One of these closes the front end of each drone battery, 100 a year, and carries its plug, which is soldered to the cells' leads outside the case before the end is shut. Measured from the plug's axis in mm, the case's flat nylon end spans 37.5 each side, from 16.9 below to 45.5 above; its window spans 22 each side, from 13 below to 42 above, with M3 threads 27.5 to each side, 9.7 below and 34.3 above. The plug's body is 20 x 8 and must stand 8.5 proud, its flange behind is 42 x 12 with M3 threads 17 to each side, the drone's socket, 26 x 15 on the same axis, has its face 3.3 from the case's end once the battery is latched, the battery must be free to go 0.8 past its latch's click, and pushing the battery home loads the plug with 60 N toward the cells.

The window has to stay open for soldering and be shut afterwards, so this is a separate screwed plate. I sinter it in PA12, like the case: it needs no tool, and the keys on its back come with it.

The plate is 66 x 60 mm, which covers the window and stays on the case's end. It is 2.5 mm thick and leaves 0.8 mm before the socket's face, which the battery needs to latch. The plug screws' heads, 5.7 mm wide and 1.65 mm high, reach past that face, but pass 1.15 mm beside the socket. The plug's opening is 20.4 x 8.4 mm, 0.2 mm clear all round. Two screws hold the plug's flange from the front, and four more hold the plate to the case.

The 60 N pulls on the two plug screws, each 5 mm inside the window's edge. Even a strip only 12 mm high would see 30 × 5 / 9 = 17 MPa at its 3.4 mm holes, and 30 × 5 / 3.75 = 40 MPa at the plug's opening, which leaves 3.6 mm of it, against about 48 for the nylon. The plate is 60 mm high, so it sees less. Two keys, 2 mm high and 1.5 mm deep, fit inside the window's top and bottom edges and locate the plate to 0.2 mm while its screws go in.

The model, in CadQuery:

```python
"""Battery nose. Carries the plug, and shuts the case's window once the pack's leads are soldered.

x runs toward the cells and z up; the plug's axis lies at y = 0, z = -55, and the case's end at x = -92.5.
"""

import cadquery as cq

M3_CLEAR = 3.4
LAP_GAP = 0.2
FLOOR_Z = -75
PACK = (176, 76, 62)
PACK_X = 4
SWELL = 4
CASE_SKIN = 1.2
CASE_NOSE = (4.5, 3)
CASE_FLOOR = FLOOR_Z + 0.1
PACK_Z = CASE_FLOOR + CASE_SKIN
CASE_X = [PACK_X + way * (PACK[0] / 2 + SWELL) for way in (-1, 1)]
CASE_FRONT = CASE_X[0] - CASE_NOSE[0]
FOAM_Y = 27.5
FOAM_Z = PACK_Z + PACK[2] / 2
NOSE_T, NOSE_HALF, NOSE_Z, NOSE_KEY = 2.5, 33, (-70.5, -10.5), (2, 1.5)  # a screwed nose carries the plug; two keys locate it in the case's window
NOSE_FACE, WINDOW_HALF, WINDOW_Z = CASE_FRONT - NOSE_T, 22, (-68, -13)
NOSE_SCREWS = [(side * FOAM_Y, FOAM_Z + z) for side in (1, -1) for z in (22, -22)]
PLUG = (8.5, 20, 8)
PLUG_Z = -55
PLUG_SCREWS = [(side * 17, PLUG_Z) for side in (1, -1)]


def brick(x0, x1, y0, y1, z0, z1):
    return (
        cq.Workplane("XY")
        .box(abs(x1 - x0), abs(y1 - y0), abs(z1 - z0), centered=False)
        .translate((min(x0, x1), min(y0, y1), min(z0, z1)))
    )


(high, deep), half = NOSE_KEY, WINDOW_HALF - LAP_GAP
face = cq.Workplane("YZ", origin=(NOSE_FACE, 0, 0))
nose = (
    face.pushPoints([(0, sum(NOSE_Z) / 2)])
    .rect(2 * NOSE_HALF, NOSE_Z[1] - NOSE_Z[0])
    .extrude(NOSE_T)
    .edges("|X")
    .fillet(4)
)
openings = (
    face.pushPoints([(0, PLUG_Z)])
    .rect(PLUG[1] + 2 * LAP_GAP, PLUG[2] + 2 * LAP_GAP)
    .extrude(NOSE_T)
)
screws = face.pushPoints([*NOSE_SCREWS, *PLUG_SCREWS]).circle(M3_CLEAR / 2).extrude(NOSE_T)
nose = nose.cut(openings).cut(screws)
for z, inward in zip(WINDOW_Z, (1, -1)):
    nose = nose.union(
        brick(CASE_FRONT, CASE_FRONT + deep, -half, half, z + inward * LAP_GAP, z + inward * (LAP_GAP + high))
    )

result = nose
```
